- Two posts guide a clamp's cradle when it is raised, and keep it in place along and across the machine.
- Datum: the top of a welded steel beam, on which the post stands.
- The cradle's foot plate is 20 thick, with a reamed 36 mm hole. Its underside is at 40 when low and at 90 when high; the post sets both ends of this travel.
- A washer, 50 across, 8 thick and 20.5 in the bore, and an M20 nut, 18 high, go on top.
- Sideways load: 1.2 kN on each post as the clamp slides.
- Foundry floor, painted surroundings.
- 240 a year.

A stepped shaft gives both stops without extra parts. The lowest step is 50 across and 40 high, and the foot plate rests on its shoulder. The next is 35.9 across, 0.1 under the hole, so that two posts let the plate slide without jamming. It is 70 long, the plate's 20 plus the travel of 50, so the washer on top stops the plate at the upper height.

With the cradle up, 1.2 kN acts 60 above the shoulder. That bends the 35.9 mm step at only 16 MPa. S235 is therefore strong enough, and it welds to the beam without trouble.

The M20 end is 30 long, for the washer's 8 and the nut's 18, with a relief at its root so that the washer seats flat. The post is turned from both ends.

The part in FreeCAD (millimetres):

```python
"""Cradle post."""

import FreeCAD as App
import Part
from FreeCAD import Vector

SHOT_OFFSET = 50
PITCH = {4: 0.7, 5: 0.8, 6: 1, 8: 1.25, 10: 1.5, 12: 1.75, 16: 2, 20: 2.5, 24: 3}
BED_Z = 560
CRADLE_T = 20
CRADLE_Z = 600
GUIDE_POST_D = 36
POST_STUD = (20, 30)  # thread and length


def turned(corners):
    """An outline of (radius, z) turned about z."""
    points = [Vector(r, 0, z) for r, z in corners]
    face = Part.Face(Part.makePolygon(points + points[:1]))
    return face.revolve(Vector(0, 0, 0), Vector(0, 0, 1), 360)


def shaft(steps, z=0, edge=1, shoulder=0):
    """Steps of (diameter, length) from z upward. Both ends are chamfered by edge, and the larger steps by shoulder."""
    corners = [(0, z)]
    for k, (d, length) in enumerate(steps):
        start, end = [edge if n in (-1, len(steps)) else shoulder * (d - steps[n][0] > 5) for n in (k - 1, k + 1)]
        if start:
            corners.append((d / 2 - start, z))
        corners += [(d / 2, z + start), (d / 2, z + length - end)]
        if end:
            corners.append((d / 2 - end, z + length))
        z += length
    return turned(corners + [(0, z)])


def stud(d, length):
    """The steps of a thread and its relief, tip first."""
    pitch = PITCH[d]
    return [(d, length - 2 * pitch), (round(d - 1.5 * pitch, 1), 2 * pitch)]


post = shaft([(50, CRADLE_Z - BED_Z), (GUIDE_POST_D - 0.1, CRADLE_T + SHOT_OFFSET), *stud(*POST_STUD)[::-1]], edge=1.5, shoulder=1)

result = post
Part.show(result)
```
